Please design the thrust rod of an electric cylinder. It pushes and pulls 112 kN, reversing every stroke, and slides 300 mm at up to 111 mm/s.

From its rear end:
- The piston has an M85 x 2 female thread for the first 24 mm, then a shoulder and a 90 mm pilot bore, 7 deep.
- The rod end's 84 mm collar seats at 442. Behind it is an M72 x 2 male plug, 36 long, with a 69 x 2 O-ring in a 3 mm relief under the collar.
- Inside, a support bush for the drive screw needs a 68 mm bore up to the plug.
- Outside run a 90 mm bronze bush, a U-cup seal and a wiper. They are pushed on over the front end.

A 50 kg tool may hang on the front. The exposed surface meets coolant and wipes itself clean on each return. 120 a year.

The bush inside and the bush outside fix a tube of 90 over 68 mm; what is left is to keep its ends strong and its surface hard. It is C45, turned, ground and hard-chromed. The steel is 89.9 mm before 25 microns of chrome, which leaves running clearance in the bush.

The weakest section is the relief behind the M85 thread, 82 over 68 mm: 112,000 / 1,649 = 68 MPa. As the load reverses, that relief is 5 mm wide with 1.5 mm corner radii. The shoulder after it seats in the piston and carries the push.

At the front the M72 x 2 thread lies in a room 43 deep, so the 36 mm plug never bottoms and its collar seats first. A relief at the bottom lets the threading tool run out. The mouth is opened to 72.2 mm for 3 mm to take the O-ring.

The front edge has a 20° bevel, 3 mm long, so the seals slide on without being cut.

CAD program (build123d, mm):

```python
"""Rod."""

import math
from build123d import *

EDGE, LEAD_IN = 0.5, 1
GLAND_STEP = 3.2
ROD_D, ROD_BORE, ROD_L, ROD_PLAY = 90, 68, 442, 0.1  # f7 once it carries 25 microns of chrome
SEAL_LEAD_L, SEAL_LEAD_ANGLE = 3, 20  # the seals slide on over this bevel
ROD_THREAD = 85
ROD_THREAD_L = 24
RELIEF_W, RELIEF_STEP, RELIEF_OVER, RELIEF_ROOT_R = 5, 3, 0.6, 1.5  # thread reliefs
PLUG_THREAD = 72
PLUG_ROOM = 43
PLUG_RELIEF = 3


def half_section(*corners):
    """The half section of a turned piece. A corner is (diameter, z) or (diameter, z, chamfer)."""
    with BuildSketch(Plane.XZ) as section:
        Polygon(*[(d / 2, z) for d, z, *_ in corners], align=None)
        for d, z, size in [corner for corner in corners if len(corner) == 3]:
            chamfer(vertices().sort_by_distance((d / 2, z, 0))[0], size)
    return section.sketch


def ring_section(bore, d, start, end, edge=0):
    """The half section of a plain ring, or of a groove."""
    return half_section(*[(*corner, edge) if edge else corner for corner in ((bore, start), (d, start), (d, end), (bore, end))])


def relief_section(thread, start):
    """The half section of a round-cornered relief behind a male thread that carries the thrust."""
    with BuildSketch(Plane.XZ) as section:
        with Locations(((thread - RELIEF_STEP) / 2, start)):
            RectangleRounded(RELIEF_W, RELIEF_W, RELIEF_ROOT_R, align=Align.MIN)
    return section.sketch


d, mouth = ROD_D - ROD_PLAY, PLUG_THREAD - RELIEF_STEP + GLAND_STEP
tip = d - 2 * SEAL_LEAD_L * math.tan(math.radians(SEAL_LEAD_ANGLE))
with BuildPart() as rod:
    revolve(half_section((ROD_BORE, 0, LEAD_IN), (ROD_THREAD, 0, 1.5), (ROD_THREAD, ROD_THREAD_L), (d, ROD_THREAD_L, EDGE), (d, ROD_L - SEAL_LEAD_L), (tip, ROD_L),
                         (mouth, ROD_L, EDGE), (mouth, ROD_L - PLUG_RELIEF), (PLUG_THREAD, ROD_L - PLUG_RELIEF), (PLUG_THREAD, ROD_L - PLUG_ROOM), (ROD_BORE, ROD_L - PLUG_ROOM)))
    revolve(relief_section(ROD_THREAD, ROD_THREAD_L - RELIEF_W), mode=Mode.SUBTRACT)
    revolve(ring_section(ROD_BORE, PLUG_THREAD + RELIEF_OVER, ROD_L - PLUG_ROOM, ROD_L - PLUG_ROOM + RELIEF_W), mode=Mode.SUBTRACT)

result = rod.part
```
